The chassis of an ultrasonic generator that foots a rod stand. 1,000 a year. Millimetres: x forward from the rear face, y left of centre as seen from the front, z from the underside.

- Rear (y,z): rod socket and 40×73×3 backing plate, M4 at (61±6.5, 15 and 70), taking 2.8 N m; snap-in inlet 27.2×31.2 at (19,23) and switch 19.2×12.9 at (-35,55), for 1.5 to 2.5 panels; 9.5 output socket, flat 4 up, at (-82,27).
- Right wall (x,z): 80 fan at (46,45), M4 on 71.5 square. 4 l/s leaves opposite, where a trimmer needs access at (175,20.5).
- Floor (x,y): self-clinching M3 for board (139±45, -20±85), (154,-23), transformer (138±36.5, 94), inductor (60, 74±36.5); clearance holes for M3 into heat sink (84, -50±25); self-clinching M4 earth stud (16,-12); feet (12 and 240, ±106).
- Cover, leaving 250×258: rests at z 107, falls 25 degrees through (199,51.7); screws at rear y -70, -10, 102, z 81, and floor (244,±72).

Earth path under 0.1 ohm. Splashes.

The rear wall has to carry 2.8 N m from the rod, and the inlet and switch must still snap into it. Steel DC01 of 1.9 mm, about 2.04 mm with its powder coat, does both; 3 mm sheet would be too thick for the snap-in parts. The backing plate stiffens the wall only at the socket.

The blank is laser cut and bent, the rear wall last. At the rear wall's top corners, 21 mm high tabs screwed to the side walls keep it from leaning.

The side walls follow the slope 1 mm below the cover, which bears on their level tops and the rear wall's. Air leaves through 31 slots of 24 × 3 mm, placed either side of the transformer: 31 × 70 = 2,170 mm², so 4 l/s passes at under 2 m/s. A 5 mm hole reaches the trimmer.

Powder is masked at the earth stud and under the backing plate and heat sink, so that they touch bare steel.

The model, in build123d:

```python
"""Chassis. The rear face is at x = 0 and forward is -x; +y is left as seen from the front; the underside is at z = 7, the height of the feet."""

from math import cos, radians, sin, tan
from build123d import *

SHEET, BEND_R, COAT = 1.9, 1.2, 0.07  # the rear wall carries the stand
CHASSIS_L, CHASSIS_HALF, CHASSIS_TOP = 256, 122, 114
FOOT_H = 7
FLOOR = FOOT_H + SHEET
REAR = Plane.YZ
FRONT_TOP, RELIEF, COVER_HOLE = 30.5, 4, 5.2
TAB_L, TAB_Z, TAB_SCREW = 18, 93, (-10, 100)  # the screw keeps clear of the bend
TAB_ROOT = CHASSIS_HALF - 2 * SHEET - BEND_R
FAN_X = -46
FAN_Z = 52
FAN_PITCH = 71.5
FAN_BORE = 76
FAN_SCREWS = [(FAN_X + i * FAN_PITCH / 2, FAN_Z + j * FAN_PITCH / 2) for i in (-1, 1) for j in (-1, 1)]
VENTS = [(-18 - 6 * i, z) for i in range(12) for z in (30, 60)] + [(-186 - 6 * i, 30) for i in range(7)]  # either side of the transformer
VENT_L, VENT_W = 24, 3
INLET = (19, 30)
INLET_CUT = (27.2, 31.2)
ROCKER = (-35, 62)
ROCKER_CUT = (19.2, 12.9)
OUTPUT = (-82, 34)
OUTPUT_D = 9.5
OUTPUT_FLAT = 4
EARTH = (-16, -12)
WALL, SLOPE, KNEE_R = 3, 25, 100
RECESS = (-54, -70)
PANEL = Plane((-199, 0, 62), x_dir=(0, -1, 0), z_dir=(-sin(radians(SLOPE)), 0, cos(radians(SLOPE))))
REAR_BLOCKS = (-10, 102)
REAR_SCREW_Z = 88
REAR_SCREWS = [(y, REAR_SCREW_Z) for y in (*REAR_BLOCKS, RECESS[1])]
FRONT_BLOCKS = [(-244, y) for y in (-72, 72)]
POWER_AT = (-139, -20)
POWER_HOLES = [(x, y) for x in (-45, 45) for y in (-85, 85)] + [(-15, -3)]  # the fifth takes the push of the plugs
TUNER, TUNER_Z, TUNER_HOLE = (-36, 82.5), 27.5, 5  # the frequency trimmer's screw, set through the vent wall
SINK_X = -87
SINK_Y = -50
SINK_BASE = 6
SINK_SCREWS = (-25, 25)
STRAP_PITCH = 73
TRANSFORMER, CHOKE = Location((-138, 94, FLOOR)), Location((-60, 74, FLOOR), (0, 0, 90))
STANDOFFS = [(POWER_AT[0] + x, POWER_AT[1] + y) for x, y in POWER_HOLES]
STRAP_SCREWS = [tuple((coil * Pos(s * STRAP_PITCH / 2, 0)).position)[:2] for coil in (TRANSFORMER, CHOKE) for s in (-1, 1)]
SINK_FEET = [(SINK_X + SINK_BASE / 2, SINK_Y + y) for y in SINK_SCREWS]
ROD_Y = 61
SOCKET_Z = 14
SOCKET_BOLTS = [(y, z) for y in (-6.5, 6.5) for z in (8, 63)]


def slope_z(x, above):
    """Height at x of the plane that lies so far above the outer face of the cover's slope."""
    return PANEL.origin.Z + (x - PANEL.origin.X) * tan(radians(SLOPE)) + above / cos(radians(SLOPE))


def slope_x(z, above):
    return PANEL.origin.X + (z - slope_z(PANEL.origin.X, above)) / tan(radians(SLOPE))


def floor_holes():
    """Diameter and place of each hole in the floor."""
    return ([(4.2, p) for p in STANDOFFS + STRAP_SCREWS] + [(3.4, p) for p in SINK_FEET]
            + [(COVER_HOLE, p) for p in FRONT_BLOCKS] + [(4, EARTH)])


def side_outline(fan):
    """A side wall above its bend, in x and z."""
    low, gap = FOOT_H + RELIEF, -WALL - 1
    with BuildSketch() as side:
        Polygon((-CHASSIS_L, low), (0, low), (0, CHASSIS_TOP), (slope_x(CHASSIS_TOP, gap), CHASSIS_TOP),
                (-CHASSIS_L, slope_z(-CHASSIS_L, gap)), align=None)
        front, knee, back = side.vertices().filter_by(lambda v: v.Y > low + 1).sort_by(Axis.X)
        fillet([front, back], 2)
        fillet(side.vertices().sort_by_distance(knee)[0], KNEE_R - WALL)
        with Locations((-CHASSIS_L / 2, low)):
            Rectangle(CHASSIS_L - 2 * RELIEF, 2 * (low - FLOOR - BEND_R))
        with Locations(TAB_SCREW):
            Circle(COVER_HOLE / 2, mode=Mode.SUBTRACT)
        if fan:
            with Locations(*FAN_SCREWS):
                Circle(4.5 / 2, mode=Mode.SUBTRACT)
            with Locations((FAN_X, FAN_Z)):
                Circle(FAN_BORE / 2, mode=Mode.SUBTRACT)
        else:
            with Locations(*VENTS):
                SlotOverall(VENT_L, VENT_W, rotation=90, mode=Mode.SUBTRACT)
            with Locations((POWER_AT[0] + TUNER[0], TUNER_Z)):
                Circle(TUNER_HOLE / 2, mode=Mode.SUBTRACT)
    return side.sketch


def jack_outline(grow):
    with BuildSketch() as outline:
        Circle(OUTPUT_D / 2 + grow)
        split(bisect_by=Plane.XZ.offset(-OUTPUT_FLAT - grow))
    return outline.sketch


def rear_outline():
    """The rear wall between its bends, in y and z."""
    half, top = CHASSIS_HALF - SHEET - 0.6, (Align.CENTER, Align.MIN)
    with BuildSketch() as rear:
        with Locations((0, FLOOR + BEND_R)):
            Rectangle(2 * (CHASSIS_HALF - RELIEF), RELIEF, align=top)
        with Locations((0, FOOT_H + RELIEF + 1)):
            Rectangle(2 * half, TAB_Z - 1.5 - (FOOT_H + RELIEF + 1), align=top)
            Rectangle(2 * (TAB_ROOT - 1), CHASSIS_TOP - (FOOT_H + RELIEF + 1), align=top)
        with Locations((0, TAB_Z)):
            Rectangle(2 * TAB_ROOT, CHASSIS_TOP - TAB_Z, align=top)
        for place, size in ((INLET, INLET_CUT), (ROCKER, ROCKER_CUT)):
            with Locations(place):
                Rectangle(*(side + 2 * COAT for side in size), mode=Mode.SUBTRACT)
        with Locations(OUTPUT):
            add(jack_outline(0.15), mode=Mode.SUBTRACT)
        with Locations(*REAR_SCREWS):
            Circle(COVER_HOLE / 2, mode=Mode.SUBTRACT)
        with Locations(*[(ROD_Y + y, SOCKET_Z + z) for y, z in SOCKET_BOLTS]):
            Circle(4.5 / 2, mode=Mode.SUBTRACT)
    return rear.sketch


def make_bend(length):
    """A quarter bend along z about the origin, in the quadrant of +x and +y."""
    with BuildPart() as bend:
        Cylinder(BEND_R + SHEET, length, arc_size=90, align=(Align.MIN, Align.MIN, Align.CENTER))
        Cylinder(BEND_R, length, mode=Mode.SUBTRACT)
    return bend.part


outer = BEND_R + SHEET
long, wide, middle = CHASSIS_L - 2 * RELIEF, 2 * (CHASSIS_HALF - RELIEF), -CHASSIS_L / 2
with BuildPart() as chassis:
    with BuildSketch(Plane.XY.offset(FOOT_H)):
        with Locations((middle, 0)):
            Rectangle(CHASSIS_L - 2 * outer, wide)
            Rectangle(long, 2 * (CHASSIS_HALF - outer))
        for d, place in floor_holes():
            with Locations(place):
                Circle(d / 2, mode=Mode.SUBTRACT)
    extrude(amount=SHEET)
    for s in (-1, 1):
        add(Plane((middle, s * (CHASSIS_HALF - outer), FOOT_H + outer), (0, s, 0), (-s, 0, 0)) * make_bend(long))
        add(Plane((middle + s * (CHASSIS_L / 2 - outer), 0, FOOT_H + outer), (s, 0, 0), (0, s, 0)) * make_bend(wide))
        with BuildSketch(Plane.XZ.offset(-s * CHASSIS_HALF)):
            add(side_outline(fan=s < 0))
        extrude(amount=s * SHEET)

        # Corner tab that ties the rear wall to the side; its hole takes a self-clinching M4 nut
        add(Plane((-outer, s * TAB_ROOT, (TAB_Z + CHASSIS_TOP) / 2), (1, 0, 0), (0, 0, s)) * make_bend(CHASSIS_TOP - TAB_Z))
        with BuildSketch(Plane.XZ.offset(-s * (CHASSIS_HALF - SHEET))):
            with Locations((-TAB_L, TAB_Z)):
                Rectangle(TAB_L - outer, CHASSIS_TOP - TAB_Z, align=Align.MIN)
            with Locations(TAB_SCREW):
                Circle(5.4 / 2, mode=Mode.SUBTRACT)
        extrude(amount=s * SHEET)
    with BuildSketch(REAR):
        add(rear_outline())
    extrude(amount=-SHEET)
    with Locations((-CHASSIS_L, 0, FOOT_H + outer)):
        Box(SHEET, wide, FRONT_TOP - FOOT_H - outer, align=(Align.MIN, Align.CENTER, Align.MIN))

result = chassis.part
```
